The flight controller of a spraying drone sits in a sealed box, but eight plugs stand in an open window in its roof. The window has to be closed against spray after the plugs are in.

Datum: the window's centre, on top of the roof.
- Window: 101 × 13 mm, corner radius 2 mm, in a roof 2 mm thick.
- Leads leave square to the roof on the long centreline. Position and diameter in mm: −45.5, 2.4; −26.7, 5.6; −4.9, 4.4; 6.9, 2.4; 16.2, 3.0; 26.2, 3.8; 35.7, 3.0; 45.5, 2.4.
- The plugs are already on the leads and are wider than they are.
- It must come off by hand for service, without screws.
- Hose-down, pesticide, sunlight.
- Needed: 20,000 a year.

The cover must stretch over each plug and then close on a much thinner lead, so it has to be rubber. EPDM stands up to weather, water and water-based spray. The oils and solvents in some pesticides swell it, so splashes of those must be washed off soon, and a swollen boot replaced.

I shape it as a hood, 20 mm high with a 3 mm roof, which leaves room over the plugs for the leads to straighten. Each hole in the roof is 0.4 mm smaller than its lead, from 2.0 mm for the 2.4 mm leads to 5.2 mm for the 5.6 mm one; at the lead's own diameter it would have no squeeze to keep water out. The boot is threaded on over the plugs, and once they are connected it slides down the leads.

A collar 3.3 mm deep enters the window. It is 0.2 mm larger than the window on every side, but that squeeze alone would not hold it surely: a rubber moulding this long can come out half a millimetre short, and the collar's wall, 1.2 mm thick, bows inward along the long sides. Shaking or a tug on a lead could then lift the boot and let water in. So the collar has a lip under the roof along both long sides, 1.5 mm thick and standing 1 mm out from the collar, with 1.8 mm between lip and step to nip the 2 mm roof. It is tucked in along one side, then the other. The lip bends, so a firm pull still frees the boot. Above the collar the hood is wider, 103.4 × 15.4 mm, and this step sits on the roof round the edge.

The inside is one open room with draft toward the window, so the core pulls straight out of the moulding. The lip then has room to bend inward, and the boot leaves the mould as it leaves the window.

The model, in FreeCAD:

```python
"""Flight plug boot. A rubber hood over the flight controller's plugs: its collar enters the window and holds by a lip under the roof, and each hole stretches over a plug and then grips its lead."""

import math
import FreeCAD as App
import Part
from FreeCAD import Vector


def tan(degrees):
    return math.tan(math.radians(degrees))


DRAFT, CORE_DRAFT = 1.2, 0.6
UP = Vector(0, 0, 1)
SENSOR_D, LEAD_D, RADAR_LEAD_D, PUMP_LEAD_D, TRUNK_D = 2.4, 3, 3.8, 4.4, 5.6
CAP_WINDOW = (101, 13)
BOOT_H = 20
BOOT_ROOF = 3
LEAD_SQUEEZE = 0.4  # each hole is so much smaller than its lead
LIP_GAP, LIP_T = 1.8, 1.5  # the gap between step and lip nips the 2 mm roof
COLLAR_H = LIP_GAP + LIP_T
FLIGHT_SOCKETS = {"J5": -45.5, "J1": -26.7, "J2": -4.9, "J6": 6.9, "J4": 16.2, "J3": 26.2, "J8": 35.7, "J7": 45.5}
FLIGHT_LEADS = {"J1": TRUNK_D, "J2": PUMP_LEAD_D, "J3": RADAR_LEAD_D, "J4": LEAD_D, "J8": LEAD_D}  # the others are lock sensors' leads


def outline(length, width, radius, z):
    """A polygon with rounded corners."""
    x, y = length / 2 - radius, width / 2 - radius
    corners = [(x, y, 0), (-x, y, 90), (-x, -y, 180), (x, -y, 270)]
    arcs = [Part.makeCircle(radius, Vector(cx, cy, z), UP, start, start + 90) for cx, cy, start in corners]
    edges = []
    for arc, following in zip(arcs, arcs[1:] + arcs[:1]):
        a = arc.valueAt(arc.LastParameter)
        b = following.valueAt(following.FirstParameter)
        edges += [arc, Part.LineSegment(a, b).toShape()]
    return Part.Wire(edges)


def rim(more, z):
    return outline(CAP_WINDOW[0] + 2 * more, CAP_WINDOW[1] + 2 * more, 2 + more, z)


def tapered(more, z, height, draft):
    """A block on the rim that narrows along z."""
    return Part.makeLoft([rim(more, z), rim(more - height * tan(draft), z + height)], True, True)


sockets = FLIGHT_SOCKETS
leads = FLIGHT_LEADS

hood = tapered(1.2, 0, BOOT_H, DRAFT)
collar = Part.Face(rim(0.2, 0)).extrude(Vector(0, 0, -COLLAR_H))
lip_length, lip_width = CAP_WINDOW[0] - 5, CAP_WINDOW[1] + 2.4
lip = Part.makeBox(lip_length, lip_width, LIP_T, Vector(-lip_length / 2, -lip_width / 2, -COLLAR_H))  # the lip, along both long sides
boot = hood.multiFuse([collar, lip]).removeSplitter()
boot = boot.cut(tapered(-1, -COLLAR_H, BOOT_H + COLLAR_H - BOOT_ROOF, CORE_DRAFT))
for ref, x in sockets.items():
    d = leads.get(ref, SENSOR_D) - LEAD_SQUEEZE
    boot = boot.cut(Part.makeCylinder(d / 2, BOOT_H, Vector(x, 0, 0)))

result = boot.removeSplitter()
Part.show(result)
```
